At the end of a palletizing robot's arm, where every kilogram counts, a housing carries the turning tool drive and 210 kg below it. Datum: the wrist pivot and the arm's centre plane. The forearm's tip, Ø114 and 122 mm wide, swings in it on a Ø50 shaft. The cheek on the rod's side holds this at Ø60, by a flange with six M6 on R37, and the other cheek holds it in a Ø60 sleeve.

The tool axis is 200 mm forward. Its reducer fits from below at 85 mm under the pivot (Ø142 spigot, 12 M6 on R77.5), its motor from above at 47 mm under (110 mm square, Ø95 pilot, four M8 on R65). A levelling rod pulls or pushes up to 8.7 kN on a pin 299 mm forward and 274 mm up; the pin runs in two 55 mm bearings beside the rod's eye, whose face is 156 mm off centre. Polyurethane buffers, Ø30 × 12, must stop the forearm at 35° above and 110° below level. They are only its last stops: an M12 proximity switch in the cheek away from the rod, 75 mm from the pivot and 30° under level, trips at 21° above and 91° below, and from full speed the brakes then halt the forearm just short of the buffers. The same side carries a clamp for the motor's cables (two M6, 32 mm apart) and the reducer's grease outlet, M10 × 1. IP63; 300 a year.

Two level axes and an upright one have to be held in one light piece. A356 has little more than a third of iron's density, and sand casting round one core forms the fork, the motor's well and the horn together.

The fork's cheeks stand 130 mm apart, 4 mm clear of the tip on each side, and carry the shaft in 60 mm bores. Ahead of them a 38 mm thick floor takes the reducer from below and the motor from above, on one axis. The well's wall is about 19 mm thick at its foot. Toward the rod's side it rises and leans outward into the horn, whose boss is 60 mm long and starts 2 mm from the rod's eye. The far side stays low, so the motor drops in from above.

A lug inside the near wall carries both buffers, one facing a dog on the forearm's tip and one its top. Milling from four sides finishes the seats of bearings, shaft, reducer and motor.

The part in FreeCAD (millimetres):

```python
"""Wrist housing. The origin is the wrist pivot in the arm's centre plane; X points forward, Y up, and Z to the near side, where the levelling rod runs."""

import math
import FreeCAD as App
import Part
from FreeCAD import Vector

FOREARM_L = 1282
WRIST_L = 200
FOREARM_STOPS = (-110, 35)
FRONT_ARM = 405
FRONT_ANGLE = 42.5
ROD_PLANE = 178
DRAFT, STOCK, LEAD_IN = 1.5, 4, 1
SLOPE = math.tan(math.radians(DRAFT))
TIGHT = 0.02  # bearing seats, under the outer ring
MARK_W, MARK_DEEP = 6, 2.5  # zero marks: at an axis's zero one gauge blade enters a slot in each link
PITCH = {3: 0.5, 4: 0.7, 5: 0.8, 6: 1, 8: 1.25, 10: 1.5, 12: 1.75, 14: 2, 16: 2}
RV4_CASE, RV4_BOLT_R, RV4_BOLTS, RV4_PHASE = 71, 77.5, 12, 15
SMALL_PILOT, SMALL_BOLT_R, SMALL_BOLT_M = 95, 65, 8
O_LEAD_IN, O_LEAD_ANGLE = 3, 30  # the seat's mouth is 2 wider than the ring on its groove
PORT_THREAD = 16
TIP_R = 57
FOREARM_ROWS = [(0, -155, 153, -112, 1, 20), (200, -141, 136, -110, 4, 20), (450, -120, 109, -100, 15, 20), (800, -92, 82, -82, 35, 19),
                (1100, -68, 62, -65, 50, 18), (FOREARM_L, -54, 53, -56, 56, 17)]
SWITCH_R = 75
SWITCH_ANGLE = -30
TIP_DOG_FACE = 11
WRIST_R, WRIST_UNDER, WRIST_RING, CHEEK_IN, J4_MOTOR_Y, J4_MOTOR_SEAT = 97, -85, -53, 65, -47, 114
WRIST_ROWS = [(WRIST_RING, 298, 97, 92), (0, 301, 98, 90), (60, 306, 102, 80), (130, 315, 112, 60), (200, 327, 129, 38), (274, 337, 148, 22)]
WRIST_WELL = [(J4_MOTOR_Y - 3, 279, 78, 75), (0, 283, 78, 72), (60, 287, 80, 60), (130, 294, 87, 40), (232, 300, 104, 14)]
WRIST_WINDOW = [(250, 200), (150, 42), (225, -4)]
J4_PORT_Y = -59
FORK_END = 107  # the slot that the forearm's tip turns in
BUFFER_D = 30
BUFFER_H = 12
BUFFER_Z = 28
BUFFER_UP = 98
BUFFER_DOWN = 106
WRIST_LUG_FRONT = 124
WRIST_GRIP = (46, 16, 38)
WRIST_GRIP_AT = (108, 40, -88)
WRIST_GRIP_SCREWS = [(-16, 0), (16, 0)]
SMALL_TAPER = (30, 55, 17, 13)
LARGE_SEAL = (60, 80, 8)
BOSS_R, BOSS_L, BOSS_GAP, SEAT_DEEP, RIDGE = 40, 60, 2, 25, 5
PIVOT_CAP_SCREW_R = 34
HUB_CAP_SCREW_R = 49
HUB_CAP_SEAT = 88
EYE_W = 44
EYE_FAR = ROD_PLANE - EYE_W / 2
HORN_NEAR, HORN_FAR = EYE_FAR - BOSS_GAP, EYE_FAR - BOSS_GAP - BOSS_L


def polar(radius, angle):
    return radius * math.cos(math.radians(angle)), radius * math.sin(math.radians(angle))


def circle_of(radius, count, phase=0):
    return [polar(radius, phase + 360 * k / count) for k in range(count)]


def centred(width, height, radius):
    return -width / 2, width / 2, -height / 2, height / 2, radius


def at(x, y, z=0):
    return App.Placement(Vector(x, y, z), App.Rotation())


def turn(axis, angle):
    return App.Placement(Vector(0, 0, 0), App.Rotation(axis, angle))


def moved(shape, place):
    return shape.transformed(place.toMatrix())


def placed(place, shapes):
    return [moved(shape, place) for shape in shapes]


FRONT_PIN = polar(FRONT_ARM, FRONT_ANGLE)
PIVOT_CAP_HOLES, HUB_CAP_HOLES = circle_of(PIVOT_CAP_SCREW_R, 4, 45), circle_of(HUB_CAP_SCREW_R, 4)
FLIP = turn(Vector(1, 0, 0), 180)
UPRIGHT = turn(Vector(1, 0, 0), -90)  # turns Z into a link's Y


def outline(*points):
    """A polygon; a point with a third figure is rounded by that radius."""
    tips = [Vector(p[0], p[1], 0) for p in points]
    corners = []
    for k, p in enumerate(points):
        tip = tips[k]
        if len(p) == 3:
            a = (tips[k - 1] - tip).normalize()
            b = (tips[(k + 1) % len(tips)] - tip).normalize()
            half = a.getAngle(b) / 2
            reach = p[2] / math.tan(half)
            middle = (a + b).normalize() * (p[2] / math.sin(half) - p[2])
            corners.append((tip + a * reach, tip + middle, tip + b * reach))
        else:
            corners.append((tip,))
    edges = []
    for k, corner in enumerate(corners):
        edges.append(Part.LineSegment(corners[k - 1][-1], corner[0]).toShape())
        if len(corner) == 3:
            edges.append(Part.Arc(*corner).toShape())
    return Part.Face(Part.Wire(edges))


def oblong(x0, x1, y0, y1, radius):
    """The points of a rounded rectangle."""
    return (x0, y0, radius), (x1, y0, radius), (x1, y1, radius), (x0, y1, radius)


def inset(points, distance):
    """The points of a counterclockwise outline, drawn in by a distance."""
    inner = []
    for k, p in enumerate(points):
        before, after = points[k - 1], points[(k + 1) % len(points)]
        a = Vector(before[1] - p[1], p[0] - before[0], 0).normalize()
        b = Vector(p[1] - after[1], after[0] - p[0], 0).normalize()
        step = (a + b) * (distance / (1 + a.dot(b)))
        inner.append((p[0] + step.x, p[1] + step.y, *[r - distance for r in p[2:]]))
    return inner


def turned(*profile):
    """A solid about Z from (radius, z) points."""
    face = moved(outline(*profile), turn(Vector(1, 0, 0), 90))
    return face.revolve(Vector(0, 0, 0), Vector(0, 0, 1), 360)


def pocket(width, height, radius, depth):
    """From z = 0 down, or up if depth is negative."""
    return outline(*oblong(*centred(width, height, radius))).extrude(Vector(0, 0, -depth))


def tapered(points, z0, z1, edge=0):
    """The outline drawn from z0 to z1 with draft, its far edge rounded."""
    near = moved(outline(*points), at(0, 0, z0))
    far = moved(outline(*inset(points, abs(z1 - z0) * SLOPE)), at(0, 0, z1))
    solid = Part.makeLoft([near.OuterWire, far.OuterWire], True, True)
    if edge:
        solid = solid.makeFillet(edge, [e for e in solid.Edges if abs(e.CenterOfMass.z - z1) < 1e-4])
    return solid


def drafted(points, low, mid, high, edge=0):
    """The outline at the parting, drawn both ways with draft."""
    return tapered(points, mid, high, edge).fuse(tapered(points, mid, low, edge)).removeSplitter()


def hollow(radius, floor, mouth, edge=4):
    """A cast recess that widens from its floor to its mouth, or a boss that widens toward its foot."""
    return turned((0, floor), (radius, floor, edge), (radius + abs(mouth - floor) * SLOPE, mouth), (0, mouth))


def waisted(radius, low, mid, high):
    """A cast through hole, narrowest at the parting."""
    return turned((0, low), (radius + (mid - low) * SLOPE, low), (radius, mid), (radius + (high - mid) * SLOPE, high), (0, high))


def faced(radius, height=12):
    """The stock that is milled off above z = 0."""
    return Part.makeCylinder(radius, height)


def bored(diameter, depth):
    """A seat below z = 0 with its lead-in."""
    r = diameter / 2
    return turned((0, 0), (r + LEAD_IN, 0), (r, -LEAD_IN), (r, -depth), (0, -depth))


def o_ring_seat(diameter, depth):
    """A seat below z = 0 whose lead-in gathers the O-ring on a spigot."""
    r = diameter / 2
    return turned((0, 0), (r + O_LEAD_IN * math.tan(math.radians(O_LEAD_ANGLE)), 0), (r, -O_LEAD_IN), (r, -depth), (0, -depth))


def sunk(diameter, depth):
    return Part.makeCylinder(diameter / 2, depth, Vector(0, 0, -depth))


def drill_point(diameter, angle=140):
    return diameter / 2 / math.tan(math.radians(angle / 2))


def tap_drill(m, pitch=None):
    return round((m - (pitch or PITCH[m])) * 10 + 0.1) / 10


def tapped(m, depth, pitch=None, drill=None):
    """A blind thread below z = 0; the drill goes three pitches deeper."""
    core, drill = tap_drill(m, pitch), drill or depth + 3 * (pitch or PITCH[m])
    return turned((0, 0), (m / 2, 0), (m / 2, -depth), (core / 2, -depth), (core / 2, -drill), (0, -drill - drill_point(core)))


def grease_port(place, depth):
    return moved(tapped(10, PORT_THREAD, 1, depth), place)


def pattern(feature, points):
    return [moved(feature, at(x, y)) for x, y in points]


def bearing_seats(bearing, length, first, ridge):
    """Two outer ring seats with a ridge between them, from z = 0 up to length."""
    r, inner = (bearing[1] - TIGHT) / 2, bearing[1] / 2 - 3
    return turned((0, 0), (r + LEAD_IN, 0), (r, LEAD_IN), (r, first), (inner, first), (inner, first + ridge), (r, first + ridge),
                  (r, length - LEAD_IN), (r + LEAD_IN, length), (0, length))


def pivot_cuts(length=BOSS_L):
    """What is machined in a rod pivot's boss: the eye lies under z = 0, the cap on z = length."""
    return [moved(faced(BOSS_R + 4), FLIP), moved(faced(BOSS_R + 4), at(0, 0, length)), bearing_seats(SMALL_TAPER, length, SEAT_DEEP, RIDGE),
            *pattern(moved(tapped(4, 9), at(0, 0, length)), PIVOT_CAP_HOLES)]


def zero_mark(place, start, end):
    """A slot along that frame's X, below its z = 0."""
    return moved(pocket(end - start + MARK_W, MARK_W, MARK_W / 2 - 0.01, 3 * MARK_DEEP), place * at((start + end) / 2, 0, 2 * MARK_DEEP))


def between(rows, x):
    """A row at x, straight between its neighbours."""
    a, b = next((a, b) for a, b in zip(rows, rows[1:]) if x <= b[0])
    return tuple(p + (q - p) * (x - a[0]) / (b[0] - a[0]) for p, q in zip(a, b))


CHEEK = WRIST_R + 2
HEAD_ROOM_DEEP = 15
NUT_ROOM_DEEP = 17
SHAFT_HOLES = circle_of(37, 6, 15)  # the wrist shaft's flange is screwed to the near cheek
BUFFER_SEAT = between(FOREARM_ROWS, FOREARM_L - BUFFER_DOWN)[2] + BUFFER_H
BUFFERS = [at(BUFFER_UP, TIP_DOG_FACE + BUFFER_H, BUFFER_Z) * UPRIGHT * FLIP,
           turn(Vector(0, 0, 1), FOREARM_STOPS[0]) * at(-BUFFER_DOWN, BUFFER_SEAT, BUFFER_Z) * UPRIGHT * FLIP]
J4_OUTLET = at(WRIST_L, J4_PORT_Y, -WRIST_R - 1) * FLIP, 54
J4_MARK = at(WRIST_L, WRIST_UNDER) * UPRIGHT * FLIP, WRIST_R - 6, WRIST_R + 13  # its gauge stands in the tool flange's pin hole
SWITCH_SEAT = at(*polar(SWITCH_R, SWITCH_ANGLE), 2 - WRIST_R) * FLIP
WRIST_GRIP_SEAT, WRIST_GRIP_PAD = at(*WRIST_GRIP_AT) * UPRIGHT, (WRIST_GRIP[0] + 10, WRIST_GRIP[1] + 24, 10)


def wrist_slice(y, front, near, radius, far, far_radius):
    face = outline((-80, -near), (front - near * SLOPE, -near, radius), (front, 0), (front - far * SLOPE, far, far_radius), (-80, far))
    return moved(face, at(0, y) * UPRIGHT)


def wrist_loft(rows):
    first = rows[0]
    return Part.makeLoft([wrist_slice(*row, first[2], first[3]).OuterWire for row in rows], True, False, False, 8)


def wrist_outside():
    first, (x, y) = WRIST_ROWS[0], FRONT_PIN
    ring = wrist_slice(*first, WRIST_R, first[3]).extrude(Vector(0, -(WRIST_RING - WRIST_UNDER + 10), 0))
    wrist = wrist_loft(WRIST_ROWS).fuse(ring).removeSplitter()
    flank = [(-14, -46), (24, -50), (86, WRIST_UNDER - STOCK - 1.5), (360, WRIST_UNDER - STOCK - 1.5), (360, y - 2), (x - 50, y - 2), (28, 50), (-14, 30)]
    return wrist.common(drafted(flank, -110, 0, 160))


def wrist_casting():
    wrist = wrist_outside().cut(wrist_loft(WRIST_WELL))
    relief = outline((-120, 42), (-62, 42, 30), (HORN_FAR + 4, 226, 30), (HORN_FAR + 4, 300), (-120, 300))  # the far side stays low
    relief = moved(relief, at(400, 0, 0) * turn(Vector(0, 1, 0), -90))
    wrist = wrist.cut(relief.extrude(Vector(-500, 0, 0)))
    fork = moved(outline(*oblong(-100, FORK_END, -120, 0, 6)), at(0, 0, -CHEEK_IN - 8))
    wrist = wrist.cut(fork.extrude(Vector(0, 0, 2 * CHEEK_IN + 16)))

    low, top = TIP_DOG_FACE + BUFFER_H, (BUFFERS[1] * at(-BUFFER_D / 2 - 3, 0)).Base
    lug = outline((top.x - (top.y - low) / math.tan(math.radians(FOREARM_STOPS[0])), low), (WRIST_LUG_FRONT, low, 4), (WRIST_LUG_FRONT, top.y, 4), (top.x, top.y))
    lug = moved(lug, at(0, 0, BUFFER_Z - BUFFER_D / 2 - 2))
    wrist = wrist.fuse(lug.extrude(Vector(0, 0, WRIST_R - BUFFER_Z + 12))).removeSplitter()
    window = outline(*[(*p, r) for p, r in zip(WRIST_WINDOW, (15, 11, 14))])
    wrist = wrist.cut(moved(window, at(0, 0, 62)).extrude(Vector(0, 0, 100)))

    cheek = hollow(TIP_R - 0.5, CHEEK + STOCK, CHEEK_IN, 2)
    wrist = wrist.fuse([cheek, moved(cheek, FLIP)]).removeSplitter()
    wrist = wrist.cut(waisted(LARGE_SEAL[0] / 2 - 7, -CHEEK - 10, 0, CHEEK + 10))
    wrist = wrist.fuse(moved(hollow(BOSS_R - 0.5, HORN_NEAR + STOCK, HORN_FAR - STOCK, 2), at(*FRONT_PIN))).removeSplitter()
    mark = oblong(WRIST_L + WRIST_R - 10, WRIST_L + WRIST_R + 8, WRIST_UNDER - 3, WRIST_RING - 2, 2)
    wrist = wrist.fuse(drafted(mark, -11, 0, 11, 1.5)).removeSplitter()  # zero mark

    axis = at(WRIST_L, 0) * UPRIGHT
    seat = turned((0, J4_MOTOR_Y - 8), (74, J4_MOTOR_Y - 8), (73, J4_MOTOR_Y + 3), (0, J4_MOTOR_Y + 3))
    wrist = wrist.fuse(moved(seat, axis)).removeSplitter()
    bore = turned((0, -110), (RV4_CASE - STOCK, -110), (RV4_CASE - STOCK, WRIST_UNDER + 16, 4), (SMALL_PILOT / 2 - STOCK, WRIST_UNDER + 16, 3),
                  (SMALL_PILOT / 2 - STOCK, -30), (0, -30))
    return wrist.cut(moved(bore, axis))


wrist = wrist_casting()
wrist = wrist.cut(Part.makeBox(600, 100, 400, Vector(-150, WRIST_UNDER - 100, -200)))
wrist = wrist.cut(placed(at(WRIST_L, WRIST_UNDER) * UPRIGHT * FLIP, [
    o_ring_seat(2 * RV4_CASE, 20), sunk(SMALL_PILOT, 45),
    *pattern(tapped(6, 14), circle_of(RV4_BOLT_R, RV4_BOLTS, RV4_PHASE)),
    *pattern(sunk(SMALL_BOLT_M, 42), circle_of(SMALL_BOLT_R, 4, 45))]))
wrist = wrist.cut(moved(pocket(J4_MOTOR_SEAT, J4_MOTOR_SEAT, 10, -8), at(WRIST_L, J4_MOTOR_Y) * UPRIGHT))
for side, deep in ((at(0, 0), HEAD_ROOM_DEEP), (FLIP, NUT_ROOM_DEEP)):
    wrist = wrist.cut(placed(side * at(0, 0, CHEEK), [faced(TIP_R + 2), bored(HUB_CAP_SEAT, deep), *pattern(tapped(4, 9), HUB_CAP_HOLES)]))
    wrist = wrist.cut(moved(bored(LARGE_SEAL[0], 30), side * at(0, 0, CHEEK - deep)))
wrist = wrist.cut(placed(at(0, 0, CHEEK - HEAD_ROOM_DEEP), pattern(tapped(6, 12), SHAFT_HOLES)))
wrist = wrist.cut([moved(tapped(6, 8), place) for place in BUFFERS])
wrist = wrist.cut(placed(at(*FRONT_PIN, HORN_NEAR) * FLIP, pivot_cuts()))
wrist = wrist.cut(placed(SWITCH_SEAT, [faced(12), sunk(12, 24)]))
wrist = wrist.cut(placed(WRIST_GRIP_SEAT, [pocket(*WRIST_GRIP_PAD, -4), *pattern(tapped(6, 14), WRIST_GRIP_SCREWS)]))
wrist = wrist.cut([grease_port(*J4_OUTLET), zero_mark(*J4_MARK)])

result = wrist.removeSplitter()
Part.show(result)
```
